An upright motor stands on a robot's turning axis, between the two cheeks of the turning frame, and needs a roof against spatter and dropped tools. Heights are from the robot's foot, x forward from the axis. The motor's top is at 600, and its corners reach 83 from the axis. In front is a vertical cast wall at x = 190, with two M6 threads at height 640, y = ±45. Behind is the top of a cable duct at height 505, open from x = −242 forward, with two M6 threads at x = −252, y = ±45. The seat on the duct is 216 wide. Above swings the robot's crank. When it overruns into its stops, its underside may sink to a line from height 666 at x = −7 to 536 at x = −193, and run level from there to x = −263, where its counterweight hangs down close behind the duct.

The roof must cover the duct's mouth too. Leads leave sideways, so the flanks stay open. It comes off for motor service. 1,500 a year.

The roof has to join a wall in front to a lower ledge behind, with open sides. One strip of sheet does that with three folds, and no welds. I use 1.5 mm mild steel, laser-cut, folded and painted.

The strip is 210 wide, which covers the motor's 166 with 22 to spare on each side and fits the 216 seat. From a 51 mm upstand on the front wall it runs level with its underside at 604, 4 mm over the motor. At x = −86, just past the motor's corner, it slopes down at 35° over the duct's mouth and ends in a flat tab on the ledge. The slope runs along the underside of the sunken crank and stays 3.6 mm clear of it, so the roof can't be raised or run level further back.

Three folds add up their errors between the two screw rows, so the holes are 7.5 mm for M6. Four screws free it.

CAD program (build123d, mm):

```python
"""Motor cover."""

import math
from typing import NamedTuple
from build123d import *

FRONT, BACK, LEFT, RIGHT, UP, DOWN = (1, 0, 0), (-1, 0, 0), (0, 1, 0), (0, -1, 0), (0, 0, 1), (0, 0, -1)
SIDES = (1, -1)  # left, right
OVER = Rot(180, 0, 0)
PITCH = {4: 0.7, 5: 0.8, 6: 1, 8: 1.25, 10: 1.5, 12: 1.75, 16: 2, 20: 2.5, 30: 3.5, 36: 2}
CLEAR = {4: 4.5, 5: 5.5, 6: 6.6, 8: 9, 10: 11, 12: 13.5, 16: 17.5, 20: 22, 30: 35}
HEAD_SEAT = {6: 11, 12: 20, 20: 33}  # DIN 974


class Seat(NamedTuple):
    """A round machined face or bore. Its floor lies at `at`, whose z points out of the metal."""
    at: Location
    d: float
    height: float
    cored: float = 0  # the opening that is there before
    boss: float = 0  # a spigot that is left standing
    fit: bool = False  # finished to size, with a lead-in
    island: float = 0  # the middle that the cutter stays out of


class Flat(NamedTuple):
    """A milled plane face."""
    at: Location
    length: float
    width: float


class Groove(NamedTuple):
    """A snap ring's groove in a bore."""
    at: Location
    d: float
    width: float


class Keyway(NamedTuple):
    """A round-ended slot for a parallel key, DIN 6885 A. Its floor lies at `at`, whose x runs along it."""
    at: Location
    length: float
    width: float
    depth: float
    height: float  # of the key


class Holes(NamedTuple):
    """A pattern of holes in the face at `at`, whose z points out of the metal."""
    at: Location
    points: list
    d: float
    depth: float
    thread: float = 0  # tapped length
    sink: tuple = ()  # counterbore: diameter, depth
    reamed: bool = False
    fine: float = 0  # the pitch of a fine thread
    eased: bool = False  # it stays open, so its mouth is countersunk

    def places(self, lift=0.0):
        return [self.at * Pos(x, y, lift) for x, y in self.points]

    @property
    def pitch(self):
        return self.fine or PITCH[self.d]

    @property
    def drill(self):
        return round(self.d - self.pitch + 0.01, 1) if self.thread else self.d

    @property
    def point(self):
        return 0 if self.thread and self.drill > 30 else self.drill / 2 / math.tan(math.radians(59))


class Spots(NamedTuple):
    """Spot faces for screw heads. They lie at `at`, under the cast skin, and its z points out of the metal."""
    at: Location
    points: list
    d: float
    hole: float = 0  # through which the cutter comes from behind

    def places(self):
        return [self.at * Pos(x, y) for x, y in self.points]


def on(x, y, z, way=UP):
    """A place whose z points along `way`."""
    return Plane((x, y, z), x_dir=LEFT if way in (FRONT, BACK) else FRONT, z_dir=way).location


def flank(side, x, y, z):
    """A place on the left or right flank, facing outward."""
    return on(x, side * y, z, (0, side, 0))


def polar(radius, angle):
    return radius * math.cos(math.radians(angle)), radius * math.sin(math.radians(angle))


def circle_of(count, d, start=0.5):
    return [polar(d / 2, 360 * (k + start) / count) for k in range(count)]


def corners_of(length, width):
    return [(i * length / 2, j * width / 2) for i, j in ((1, 1), (-1, 1), (-1, -1), (1, -1))]


def tapped(at, points, d, length, eased=False):
    return Holes(at, points, d, length + 3 * PITCH[d], length, eased=eased)


def zero_mark(at):
    """A drilled dot that faces its mate, or a zero plate's notch, when the axis stands at 0"""
    return Holes(at, CENTRE, 3, 1.5)


def outline(at, corners, inset=0.0):
    """A sketch through corners (x, y) or (x, y, radius)."""
    with BuildSketch(Plane(at)) as sketch:
        area = sum(a[0] * b[1] - a[1] * b[0] for a, b in zip(corners, corners[1:] + corners[:1]))
        Polygon(*[c[:2] for c in (corners if area > 0 else corners[::-1])], align=None)
        for x, y, radius in (c for c in corners if len(c) > 2):
            fillet(sketch.vertices().sort_by_distance((x, y, 0))[0], radius)
        if inset:
            offset(amount=-inset, kind=Kind.INTERSECTION)
    return sketch.sketch


def turned_over(points):
    return [(p[0], -p[1], *p[2:]) for p in points]


CENTRE = [(0, 0)]
SHOULDER_X, SHOULDER_Z = 188, 900
RANGE = {1: (-180, 180), 2: (-70, 70), 3: (-28, 105), 4: (-300, 300), 5: (-120, 120), 6: (-300, 300)}
STOCK, SPOT = 3, 2  # machining allowance on castings, and that of their spot faces
LEAD_IN, RIM_BREAK = 0.8, 0.5
EARTH_RISE = 3
CASE_D = 386
CASE_FLANGE = 22
CASE_PILOT = 320
CASE_COLLAR = 330
CASE_TOP = 34
OUTPUT_FACE = -75
CASE_BOLTS = circle_of(20, 360)
MOTOR_PLATE = 20
SLEW_D = 650
SLEW_RING = 50
SLEW_STEP = 5
SLEW_OUTER_BOLTS = circle_of(18, 612)
SLEW_PLAY = 0.2
SLEW_Z = 285
PEDESTAL_Z = 183
LOOP_ANGLE, LOOP_R = 207, 214  # the two clips of the cable loop
FLANGE_Z = SLEW_Z + SLEW_RING + SLEW_STEP
FLANGE_TOP = 380
CHEEK_IN = 205
CHEEK_OUT = 268
RING_OUT = 300
RING_R = 225
BOX_BACK, BOX_FRONT, BOX_HALF, BOX_LOW, BOX_TOP, BOX_WALL = 190, 340, 152, 500, 682, 14
DUCT_BACK = -262
DUCT_TOP = 505
NOSE_TIP = 478
REDUCER_Y = RING_OUT - MOTOR_PLATE - CASE_TOP
REDUCER_1 = on(0, 0, PEDESTAL_Z + 40 - OUTPUT_FACE)
REDUCER_AT = {side: flank(side, SHOULDER_X, REDUCER_Y, SHOULDER_Z) for side in SIDES}
BALANCER_ARM = 270
LUG_OUT = 258
RAIL_SCREWS = [polar(337, 90 + 36 * k) for k in range(-2, 3)]
RAIL_BOSS, FLANGE_BOSS_TOP = 14, FLANGE_TOP + 1  # the screws of rails and bearing stand on low bosses that are ground flat
GLAND_SCREWS = corners_of(92, 50)
GLAND_HOLES = (32, 19)
BUSH_HOLE = 45  # it passes the plugs of the main cables, one at a time
HATCH_SCREWS = circle_of(3, 62, 0.25)
BOX_COVER_SCREWS = corners_of(2 * BOX_HALF - BOX_WALL, BOX_TOP - BOX_LOW - 40)
BOX_INSIDE = on(BOX_BACK + BOX_WALL, 0, (BOX_LOW + BOX_TOP) / 2, FRONT)
BOX_ENTRIES = [22 + 32 * k for k in range(4)]
MEASURING_BOARD_SCREWS = corners_of(118, 108)
HOOD = [(BOX_BACK, 655), (BOX_BACK, 604), (-86, 604), (-228, DUCT_TOP), (DUCT_BACK + 1, DUCT_TOP)]  # motor cover, from the side
HOOD_HALF, HOOD_SHEET, HOOD_RADIUS, HOOD_HOLE = 105, 1.52, 2, 7.5
DAMPER_PAD = (80, 60)
DAMPER = 40
DAMPER_SCREWS = [(-24, 0), (24, 0)]
DAMPER_Y = 165
ZERO_2 = -36


def at_shoulder(angle):
    return Pos(SHOULDER_X, 0, SHOULDER_Z) * Rot(0, angle, 0)


STOP_FACES = {
    2: [Pos(-160, DAMPER_Y, 172) * Rot(0, 90, 0), Pos(-92, DAMPER_Y, 196) * Rot(0, 198, 0)],
    3: [*(Pos(-318, -DAMPER_Y, -116) * Rot(0, 9, 0) * Pos(way * (DAMPER_PAD[0] / 2 + 1), 0) for way in SIDES), Pos(-188, -DAMPER_Y, 108) * Rot(0, 163, 0)],
}
STOP_ANGLES = {2: (RANGE[2][0] - 2, RANGE[2][1] + 2), 3: (RANGE[3][0] - 0.5, RANGE[3][0] - 0.5, RANGE[3][1] + 2)}  # where each meets its damper
FRAME_DAMPERS = [at_shoulder(angle) * face * Pos(0, 0, -DAMPER) for axis, faces in STOP_FACES.items() for angle, face in zip(STOP_ANGLES[axis], faces)]
CRANK_ZERO = (-240, 55)  # a 10 mm pin passes the right cheek into the crank when axis 3 stands at 0
FRAME = {
    "rail holes": Holes(on(0, 0, FLANGE_BOSS_TOP), RAIL_SCREWS + turned_over(RAIL_SCREWS), CLEAR[6], 49),
    "bearing seat": Seat(on(0, 0, FLANGE_Z, DOWN), SLEW_D + SLEW_PLAY, 5, cored=568, fit=True, island=500),
    "bearing holes": Holes(on(0, 0, FLANGE_Z, DOWN), SLEW_OUTER_BOLTS, CLEAR[12], FLANGE_BOSS_TOP - FLANGE_Z + 1),
    "head seats of the bearing": Spots(on(0, 0, FLANGE_BOSS_TOP), SLEW_OUTER_BOLTS, HEAD_SEAT[12]),
    "head seats of the rails": Spots(on(0, 0, FLANGE_BOSS_TOP), RAIL_SCREWS + turned_over(RAIL_SCREWS), RAIL_BOSS),
    "reducer 1 face": Seat(REDUCER_1 * Pos(0, 0, CASE_FLANGE) * OVER, 400, STOCK + 1, cored=CASE_COLLAR - 6),
    "reducer 1 bore": Seat(REDUCER_1 * Pos(0, 0, CASE_TOP + 2) * OVER, CASE_COLLAR, 14, cored=CASE_COLLAR - 6, fit=True),
    "reducer 1 threads": tapped(REDUCER_1 * Pos(0, 0, CASE_FLANGE) * OVER, CASE_BOLTS, 12, 22),
    "loop post": tapped(Rot(0, 0, LOOP_ANGLE) * on(LOOP_R, 0, FLANGE_Z + 3, DOWN), CENTRE, 10, 18),
    "floor posts": tapped(on(0, 0, FLANGE_TOP), [(14, 184), polar(184, 220)], 10, 18),
    "floor earth": tapped(on(*polar(184, 202), FLANGE_TOP + EARTH_RISE), CENTRE, 6, 15),
    "floor bush": Holes(on(-LOOP_R, 0, FLANGE_TOP), CENTRE, BUSH_HOLE, 40),
    "roof bush": Holes(on(275, 15, BOX_TOP), CENTRE, BUSH_HOLE, BOX_WALL + 2),
    "box cover": tapped(on(BOX_FRONT, 0, (BOX_LOW + BOX_TOP) / 2, FRONT), BOX_COVER_SCREWS, 6, 15),
    "box grommets": Holes(BOX_INSIDE, [(y, -5) for y in BOX_ENTRIES], GLAND_HOLES[1], BOX_WALL + 1),
    "box couplers": Holes(BOX_INSIDE, [(y, -41) for y in BOX_ENTRIES[1:]], 20, BOX_WALL + 5, BOX_WALL + 3, fine=1.5),
    "box earth": Holes(BOX_INSIDE * Pos(18, -60, EARTH_RISE), CENTRE, 6, 20, 19),
    "board": Holes(on(BOX_BACK + BOX_WALL, -68, 592, FRONT), MEASURING_BOARD_SCREWS, 4, 17, 16),
    "battery": Holes(on(BOX_BACK + BOX_WALL, 88, 618, FRONT), CENTRE, 6, 17, 16),
    "hood front": Holes(on(BOX_BACK, 0, 640, BACK), [(-45, 0), (45, 0)], 6, 17, 16),
    "hood rear": tapped(on(DUCT_BACK + 10, 0, DUCT_TOP), [(0, -45), (0, 45)], 6, 13),
    "hatch": tapped(flank(1, -66, CHEEK_OUT + 5, 725), HATCH_SCREWS, 6, 15),
    "zero plate": tapped(at_shoulder(ZERO_2) * Pos(0, 226, RING_R + 8) * Rot(0, 0, -90), [(-8, -18), (-8, 18)], 6, 12),
    "zero mark": zero_mark(on(NOSE_TIP, 0, FLANGE_Z + 2, FRONT)),
    "zero pin": Holes(flank(-1, SHOULDER_X + CRANK_ZERO[0], CHEEK_OUT, SHOULDER_Z + CRANK_ZERO[1]), CENTRE, 10.1, CHEEK_OUT - CHEEK_IN + 2),
    **{f"damper {k + 1}": tapped(at, DAMPER_SCREWS, 8, 15) for k, at in enumerate(FRAME_DAMPERS)},
}
for side, hand in zip(SIDES, ("left", "right")):
    lug = flank(side, SHOULDER_X, LUG_OUT, SHOULDER_Z + BALANCER_ARM)
    FRAME |= {
        f"{hand} recess": Seat(REDUCER_AT[side] * Pos(0, 0, STOCK), CASE_D + 6, RING_OUT - REDUCER_Y - STOCK, cored=CASE_D),
        f"{hand} face": Seat(REDUCER_AT[side], CASE_D + 6, STOCK + 1, cored=CASE_PILOT - 6),
        f"{hand} bore": Seat(REDUCER_AT[side] * Pos(0, 0, -42), CASE_PILOT, 42, cored=CASE_PILOT - 6, fit=True),
        f"{hand} threads": tapped(REDUCER_AT[side], CASE_BOLTS, 12, 22),
        f"holding holes {hand}": Holes(flank(side, 0, CHEEK_OUT, 0), [(x, -side * z) for x, z in ((-110, 565), (-110, 880), (115, 565), (50, 565), (-110, 640), (-110, 820))], 6.8, 25, eased=True),
        f"{hand} lug face": Seat(lug, 84, STOCK + 1),
        f"{hand} lug bore": Seat(lug * Pos(0, 0, -55), 40, 55, fit=True),
        f"gland plate {hand}": Holes(flank(side, SHOULDER_X, CHEEK_OUT + 5, 618), GLAND_SCREWS, 8, 31, 30),
    }
CUT = Mode.SUBTRACT


def side_view(y):
    """The place of an outline given as (x, z); its z points to the right."""
    return on(0, y, 0, RIGHT)


def block(sketch, amount, edge=0.0, taper=0.0):
    """An extrusion whose far edges are rounded."""
    with BuildPart() as part:
        extrude(sketch, amount, taper=taper)
        if edge:
            way = sketch.faces()[0].normal_at() * amount
            fillet(part.faces().sort_by(Axis((0, 0, 0), way))[-1].edges(), edge)
    return part.part


def spun(points):
    """A solid of revolution about z through corners (r, z) or (r, z, radius)."""
    with BuildPart() as part:
        revolve(outline(side_view(0), points), Axis.Z)
    return part.part


def drum(at, d, z0, z1, bore=0.0, edge=0.0, taper=0.0):
    """A cylinder or ring from z0 to z1, which narrows and is rounded toward z1."""
    lean = abs(z1 - z0) * math.tan(math.radians(taper))
    tip = (d / 2 - lean, z1, edge) if edge else (d / 2 - lean, z1)
    return spun([(bore / 2, z0), (d / 2, z0), tip, (bore / 2 + lean if bore else 0, z1)]).moved(at)


def cutter(cut):
    """The room that one machined feature takes away."""
    if isinstance(cut, Flat):
        return block(outline(Pos(), corners_of(cut.length, cut.width)), STOCK + 1)
    if isinstance(cut, Groove):
        return drum(Pos(), cut.d, 0, cut.width)
    if isinstance(cut, Keyway):
        return make_key(cut)
    if isinstance(cut, Spots):
        return drum(Pos(), cut.d, 0, 2 * SPOT)
    r = cut.d / 2
    if isinstance(cut, Seat):
        inner, top = (cut.boss or cut.island) / 2, cut.height
        if cut.fit and cut.boss:
            return spun([(inner, 0), (r, 0), (r, top + 0.2), (inner - LEAD_IN - 0.2, top + 0.2), (inner, top - LEAD_IN)])
        mouth = [(r, top - LEAD_IN), (r + LEAD_IN + 0.2, top + 0.2)] if cut.fit else [(r, top + 0.2)]
        return spun([(inner, 0), (r, 0), *mouth, (inner, top + 0.2)])
    mouth = [(cut.sink[0] / 2, 1), (cut.sink[0] / 2, -cut.sink[1]), (r, -cut.sink[1])] if cut.sink else [(r, 1)]
    if cut.eased:
        mouth = [(r + RIM_BREAK + 1, 1), (r, -RIM_BREAK)]
    thread = [(r, -cut.thread), (cut.drill / 2, -cut.thread)] if cut.thread else []
    return spun([(0, 1), *mouth, *thread, (cut.drill / 2, -cut.depth), (0, -cut.depth - cut.point)])


def machine(*cuts):
    """Takes seats, faces, grooves and holes out of the part that is being built."""
    for cut in cuts:
        tool = cutter(cut)
        with Locations(*(cut.places() if isinstance(cut, (Holes, Spots)) else [cut.at])):
            add(tool, mode=CUT)


def hood_line():
    """The middle of the motor cover's sheet, from the side."""
    return [(x - HOOD_SHEET / 2, z + HOOD_SHEET / 2) for x, z in HOOD]


def make_key(keyway):
    with BuildPart() as part:
        with BuildSketch():
            SlotOverall(keyway.length, keyway.width)
        extrude(amount=keyway.height)
    return part.part


with BuildPart() as part:
    with BuildSketch(Plane.XZ):
        with BuildLine():
            FilletPolyline(*hood_line(), radius=HOOD_RADIUS + HOOD_SHEET / 2)
        trace(line_width=HOOD_SHEET)
    extrude(amount=HOOD_HALF, both=True)
    machine(*(Holes(FRAME[name].at * Pos(0, 0, HOOD_SHEET), FRAME[name].points, HOOD_HOLE, 3) for name in ("hood front", "hood rear")))

result = part.part
```
